Three of these hold a fan motor to its casing, so 60,000 are needed a year. Take the motor's axis as the origin and the mounting point along 0°.

- The part lies on the flat front face of the motor's cover, 126 mm across, with a boss 45 mm across in its middle.
- Two M4 screws, heads 7 mm across, hold it at a radius of 55.5 mm, at +30° and −30°. They also clamp the cover.
- One M6 screw joins it to the casing at a radius of 69 mm. The casing's opening is 122 mm across.
- Setting the fan down puts 115 N on the M6 point, parallel to the axis.
- A bad knock should bend it, not break it.
- It is in sight, in damp and dusty air.

A part that should bend before it breaks points to mild steel, and 60,000 flat pieces a year point to a blanking die. Both joints lie in one plane, so no bend is needed.

The body is an arc 14.5 mm wide that follows the screw circle. Its outer edge, at 62.75 mm, stays just within the cover. The ear is 18 mm wide and rounded about the M6 point. Its 6.4 mm hole leaves at least 5.8 mm of steel all round. The M4 holes are 4.5 mm.

The load acts outside the line between the two screws, so it bends and twists the arc. At 2.5 mm thick I estimate 100 MPa under 115 N, against a yield of 235 MPa; this is to be tested. The plates are tumbled to take off the burr and nickel plated against damp.

The model, in FreeCAD:

```python
"""Ear plate. Drawn with the motor's axis at the origin and the ear along +x."""

import math
import FreeCAD as App
import Part
from FreeCAD import Vector

EAR_R, EAR_W, EAR_HOLE = 69, 18, 6.4  # close clearance for M6
PLATE_W, PLATE_T, PLATE_CORNER = 14.5, 2.5, 0.5
SCREWS, SCREW_R, SCREW_CLEAR = 6, 55.5, 4.5


def polar(r, degrees):
    return Vector(r * math.cos(math.radians(degrees)), r * math.sin(math.radians(degrees)), 0)


half = 180 / SCREWS
inner, outer = SCREW_R - PLATE_W / 2, SCREW_R + PLATE_W / 2
root = math.degrees(math.asin(EAR_W / 2 / outer))  # where the ear's sides meet the outer arc
middle = (root + half) / 2

ear_low, ear_high = Vector(EAR_R, -EAR_W / 2, 0), Vector(EAR_R, EAR_W / 2, 0)
flat = Part.Wire([
    Part.Arc(polar(outer, -half), polar(outer, -middle), polar(outer, -root)).toShape(),
    Part.LineSegment(polar(outer, -root), ear_low).toShape(),
    Part.Arc(ear_low, Vector(EAR_R + EAR_W / 2, 0, 0), ear_high).toShape(),
    Part.LineSegment(ear_high, polar(outer, root)).toShape(),
    Part.Arc(polar(outer, root), polar(outer, middle), polar(outer, half)).toShape(),
    Part.Arc(polar(outer, half),
             polar(SCREW_R, half) + polar(PLATE_W / 2, half + 90),
             polar(inner, half)).toShape(),
    Part.Arc(polar(inner, half), polar(inner, 0), polar(inner, -half)).toShape(),
    Part.Arc(polar(inner, -half),
             polar(SCREW_R, -half) + polar(PLATE_W / 2, -half - 90),
             polar(outer, -half)).toShape(),
])
plate = Part.Face(flat).extrude(Vector(0, 0, PLATE_T))

# the upright edges where the ear leaves the plate
corners = [e for e in plate.Edges
           if abs(e.CenterOfMass.z - PLATE_T / 2) < 0.01
           and abs(abs(e.CenterOfMass.y) - EAR_W / 2) < 0.01
           and e.CenterOfMass.x < EAR_R - 1]
plate = plate.makeFillet(PLATE_CORNER, corners)

plate = plate.cut(Part.makeCylinder(EAR_HOLE / 2, PLATE_T, Vector(EAR_R, 0, 0)))
for angle in (-half, half):
    plate = plate.cut(Part.makeCylinder(SCREW_CLEAR / 2, PLATE_T, polar(SCREW_R, angle)))

result = plate
Part.show(result)
```
